Needed: 1,500 gears a year for the level crank shaft of a hand coffee grinder. Each drives an upright spindle at 90° and 1:1. The gear on the spindle will take the tooth form you choose.

Measure along the crank shaft from the point where the axes cross. The shaft is 9.94 mm thick and ends at 12 mm. An acetal thrust washer, 24 mm across, has its face at 28 mm. The frame leaves 22 mm radius round the shaft up to 26 mm, and 20 mm from there to the washer. The mating gear's back lies 29 mm from the crossing. The shaft can shift 0.15 mm toward the crossing, and the teeth must not bind.

A jam puts 16.4 N m on the shaft, which must hold. Above that, the joint between gear and shaft must let go near 22 N m, cheaply repaired and without loose metal. The teeth run open, in food-grade grease.

At hand speed strength matters more than accuracy, so the teeth can stay as cast. The gear is investment cast in 42CrMo4; only the bore, the back and a cross hole are machined.

Twelve teeth of module 3 give a 36 mm pitch circle and about 40 mm over the tips, inside the 22 mm radius. The face is 11 mm wide. At 22 N m the mean radius of 14.1 mm carries 1.56 kN, roughly 180 MPa at the tooth root. The teeth are thinned for 0.6 mm of backlash in the pair, which covers casting scatter and the shaft's 0.15 mm shift.

The bore is 10 mm and runs from 12 to 28 mm. A 2.5 mm hole crosses the 23 mm hub at 25 mm, for a heavy spring pin rated at 4.38 kN in double shear. It lets go at no less than 4.38 kN × 4.97 mm = 21.8 N m. The hub is thick enough to keep the pin's broken ends.

The part in CadQuery (millimetres):

```python
"""Bevel gear."""

from math import acos, asin, atan, cos, degrees, pi, radians, sin, sqrt, tan
import cadquery as cq

BORE = 10
PIN_D = 2.5
MOUNT = 29
GEAR_TRIM = 1  # the crank's gear is faced so much shorter, for its washer
MODULE, TEETH, PRESSURE_ANGLE, BACKLASH, FACE_W = 3, 12, 25, 0.6, 11
HUB_D, HUB_L, HUB_PIN_Z = 23, 6.5, 4
PITCH_R = MODULE * TEETH / 2
TIP_R = PITCH_R + MODULE * sqrt(0.5)
TIP_Z = MOUNT - 2 * PITCH_R + TIP_R
TOE = 1 - FACE_W / (PITCH_R * sqrt(2))
DISH = 12  # from the apex to the gear's front


def polar(r, angle):
    return r * cos(radians(angle)), r * sin(radians(angle))


def turned(corners):
    """A solid of revolution about Z, through corners (r, z)."""
    return cq.Workplane("XZ").polyline(corners).close().revolve(360, (0, 0, 0), (0, 1, 0))


def gear_body():
    """A 45 degree bevel gear with spherical involute teeth, its back on z = 0 and its apex at MOUNT."""
    pitch, cone_l = pi / 4, PITCH_R * sqrt(2)
    base = asin(sin(pitch) * cos(radians(PRESSURE_ANGLE)))
    root, tip = pitch - atan(1.25 * MODULE / cone_l), pitch + atan(1.1 * MODULE / cone_l)

    def involute(cone):
        return acos(cos(cone) / cos(base)) / sin(base) - acos(tan(base) / tan(cone)) if cone > base else 0

    def flank(depth, tooth, side):
        half = pi / 2 / TEETH - BACKLASH / 4 / PITCH_R + involute(pitch)
        return [polar(depth * tan(cone), 360 * tooth / TEETH + side * degrees(half - involute(cone))) for cone in (root, base, pitch, tip)]

    def section(depth):
        wp = cq.Workplane("XY", origin=(0, 0, MOUNT - depth)).moveTo(*flank(depth, -1, 1)[1])
        for i in range(TEETH):
            right, left = flank(depth, i, -1), flank(depth, i, 1)
            wp = (
                wp.lineTo(*flank(depth, i - 1, 1)[0])
                .lineTo(*right[0])
                .lineTo(*right[1])
                .threePointArc(right[2], right[3])
                .lineTo(*left[3])
                .threePointArc(left[2], left[1])
            )
        return wp.close().val()

    teeth = cq.Solid.makeLoft([section(MOUNT - HUB_L + 1), section(DISH / 2)], True)
    toe_r, toe_z = TIP_R * TOE, MOUNT - (MOUNT - TIP_Z) * TOE
    blank = turned([(0, HUB_L), (TIP_R - TIP_Z + HUB_L, HUB_L), (TIP_R, TIP_Z), (toe_r, toe_z), (toe_r - toe_z + MOUNT - DISH, MOUNT - DISH), (0, MOUNT - DISH)])
    hub = cq.Workplane("XY").circle(HUB_D / 2).extrude(HUB_L)
    return (
        cq.Workplane(obj=teeth)
        .intersect(blank)
        .union(hub)
        .edges("%CIRCLE")
        .filter(lambda e: abs(e.radius() - HUB_D / 2) < 0.01 and e.Center().z > HUB_L / 2)
        .fillet(0.8)
    )


trim = cq.Workplane("XY").circle(HUB_D).extrude(GEAR_TRIM)
bore = cq.Workplane("XY").circle(BORE / 2).extrude(MOUNT)
cross_hole = cq.Workplane("YZ", origin=(0, 0, HUB_PIN_Z)).circle(PIN_D / 2).extrude(HUB_D, both=True)

result = gear_body().cut(trim).cut(bore).cut(cross_hole)
```
